Under a research drone's lower deck, on two opposite sides, a fitting is wanted for two jobs: to hold a radio antenna with a view of the ground, and to offer a place where a landing leg can be tried later.

Positions are outward from the body's axis and down from the deck's underside.
- A 12 mm tube crosses at 96 mm out, 21 mm down, and is slid in from the side.
- The deck has a 4.5 mm hole at 149 mm out, with an M4 thread above it.
- Antenna: 46 × 10 × 1.5 mm, self-adhesive, its long side along the tube.
- A leg head up to 50 mm wide would be held by M3 screws on a line 140 mm out, 42 mm down.
- A folding boom sweeps past; keep within 154 mm out, measured square to the tube.
- In flight it carries only itself and the antenna. No leg is fitted now.
- 20 a year, dry use.

The fitting links a tube, a deck screw, an antenna and a future leg in one awkward space, with hardly any load in flight. One sintered PA12 piece does that with thin walls, and nylon doesn't screen the antenna.

Two cheeks, 4 mm thick and 52 mm apart inside, each have an 18 mm ring with a 12.4 mm bore for the tube. The long spacing keeps the fitting square on it. The cheeks run down to 47 mm and have 3.2 mm holes on the leg's line. A 2 mm plate joins them near the deck. On it stand a boss for the M4 screw and a 9 mm wide rib; both reach the deck, so tightening the screw doesn't bend the plate. The boss ends at 153.5 mm, inside the boom's sweep.

Between the cheeks is a shallow tray, open downward, and the antenna sticks to its ceiling.

The thin plate is the limit: a hard landing would bend it between cheek and rib, so it needs thickening before a leg carries the craft.

The part in OpenSCAD (millimetres):

```openscad
// Gear mount. Takes a landing leg between its cheeks. Measured from the body's axis and the lower deck's underside.

$fn = 96;

DECK_Z = 934;
DECK_T = 2;
CLEAR_M4 = 4.5;
PRINT_PLAY = 0.4;  // beside a sintered face
HINGE_R = 160;
ROOT_POST_X = -11;
RAIL_D = 12;
GEAR_RAIL_Y = 96;
GEAR_RAIL_Z = 911;
RING_OD = 18;
GEAR_W = 60;
GEAR_FRONT = 146;
eps = 0.01;

rail = GEAR_RAIL_Z - DECK_Z + DECK_T;
screw = HINGE_R + ROOT_POST_X;

// A box that starts at x = 0 and z = 0, centred on y.
module low_box(size) {
    translate([0, -size[1] / 2, 0])
        cube(size);
}

// The cheek's outline, in x and z.
module cheek() {
    difference() {
        union() {
            polygon([
                [GEAR_RAIL_Y, rail + 8], [GEAR_RAIL_Y, -46], [GEAR_RAIL_Y + 6, -46],
                [GEAR_RAIL_Y + 24, -38], [GEAR_FRONT - 10, -47], [GEAR_FRONT - 2, -47],
                [GEAR_FRONT - 2, -16], [GEAR_FRONT - 16, -16], [GEAR_FRONT - 22, -9], [114, -9]
            ]);
            translate([GEAR_RAIL_Y, rail])
                circle(RING_OD / 2);
        }
        translate([GEAR_RAIL_Y, rail])
            circle((RAIL_D + PRINT_PLAY) / 2);
        translate([GEAR_FRONT - 6, -42])
            circle(1.6);
    }
}

// A tray, open below, that joins the cheeks.
module tray() {
    difference() {
        translate([GEAR_RAIL_Y + 10, 0, -30])
            low_box([GEAR_FRONT - GEAR_RAIL_Y - 12, GEAR_W, 14]);
        translate([GEAR_RAIL_Y + 12, 0, -30 - eps])
            low_box([GEAR_FRONT - GEAR_RAIL_Y - 16, GEAR_W - 8, 12 + eps]);
    }
}

difference() {
    union() {
        translate([112, 0, -10])
            low_box([screw + 4 - 112, GEAR_W, 2]);
        translate([screw, 0, -10])
            cylinder(r = 4.5, h = 10);
        translate([112, 0, -8])
            low_box([screw - 112, 9, 8]);  // a rib that bears on the deck
        tray();
        translate([GEAR_FRONT - 12, 0, -37])
            low_box([2, GEAR_W - 8, 20]);
        translate([GEAR_FRONT - 10, 0, -37])
            low_box([6, 10, 8]);
        for (y = [GEAR_W / 2, 4 - GEAR_W / 2])
            translate([0, y, 0])
                rotate([90, 0, 0])
                    linear_extrude(4)
                        cheek();
    }
    for (y = [-9, 9])
        translate([GEAR_FRONT - 3, y, -19.5])
            rotate([0, 90, 0])
                cylinder(r = 1.2, h = 4, center = true);
    translate([screw, 0, -10 - eps])
        cylinder(r = CLEAR_M4 / 2, h = 10 + 2 * eps);
}
```
